We need the hook that hangs a 600 kg butcher's scale from a ring or trolley eye of bar up to 20 mm thick. Take the pivot pin's axis as datum.

- The pin is 9.97 mm in diameter and crosses a fork 35 mm across.
- The fork's slot is 11 mm wide. Its floor lies 20 mm below the pin, and the fork's top 9 mm above it.
- The ring enters from one side, between hook and fork.
- Keep the hook within 85 mm above the pin.

The rated pull is 5,886 N. There must be no permanent set at 7,360 N and no parting at 19,620 N. The scale must hang plumb and be free to tilt 15 degrees either way. When it is lifted to the rail, the hook must not flop over backwards, away from its mouth. It lives in a wet meat room. We make 1,500 a year and have no forging tools.

With no forging, the hook is laser cut from 10 mm stainless 420 plate, which leaves 0.5 mm a side in the slot. It is then hardened and tempered to about 40 HRC and polished. The eye is drilled 10.3 mm, for free swing on the pin.

The crown of the bowl lies within 1 mm of the line through the pin, so the scale hangs plumb. That puts the spine, 19.3 mm deep, 24.4 mm to the side: 5,886 × 24.4 / 621 + 30 = 261 MPa. The tight curve raises this to an estimated 380 MPa, which soft stainless would not bear.

The tip ends 27 mm above the pin and leaves a 21 mm mouth over the fork's edge, enough for 20 mm bar. Behind the eye a heel reaches further than the 20 mm to the slot's floor. It touches there after 19 degrees, so the hook tilts the 15 it needs but cannot fall back.

The part in CadQuery (millimetres):

```python
"""Upper hook."""

import cadquery as cq

EYE_R, EYE_HOLE = 11, 10.3
UPPER_T = 10
UPPER_EYE = (80, 290)
UPPER_BELLY = [(-8, 17), (-15, 43), (-3, 55), (22, 42), (26, 29)]
UPPER_BACK = [(-13, -16), (-17, -14), (-31, 20), (-4, 72), (30, 47), (31, 29)]


def hook_outline(eye, left, right):
    """The eye, two edges that leave it on tangents, and a round tip."""
    head = cq.Edge.makeCircle(EYE_R, angle1=eye[1] - 360, angle2=eye[0])
    edges = [head]
    ends = []
    for at, way, points in (
        (head.endPoint(), head.tangentAt(1), left),
        (head.startPoint(), -head.tangentAt(0), right),
    ):
        for point in points:
            arc = cq.Edge.makeTangentArc(at, way, cq.Vector(*point))
            edges.append(arc)
            at, way = arc.endPoint(), arc.tangentAt(1)
        ends.append((at, way))
    edges.append(cq.Edge.makeTangentArc(ends[0][0], ends[0][1], ends[1][0]))
    return cq.Wire.assembleEdges(edges)


eye_hole = cq.Workplane("XY").circle(EYE_HOLE / 2).extrude(UPPER_T, both=True)

hook = (
    cq.Workplane("XY")
    .newObject([hook_outline(UPPER_EYE, UPPER_BELLY, UPPER_BACK)])
    .toPending()
    .extrude(UPPER_T / 2, both=True)
    .cut(eye_hole)
)

result = hook
```
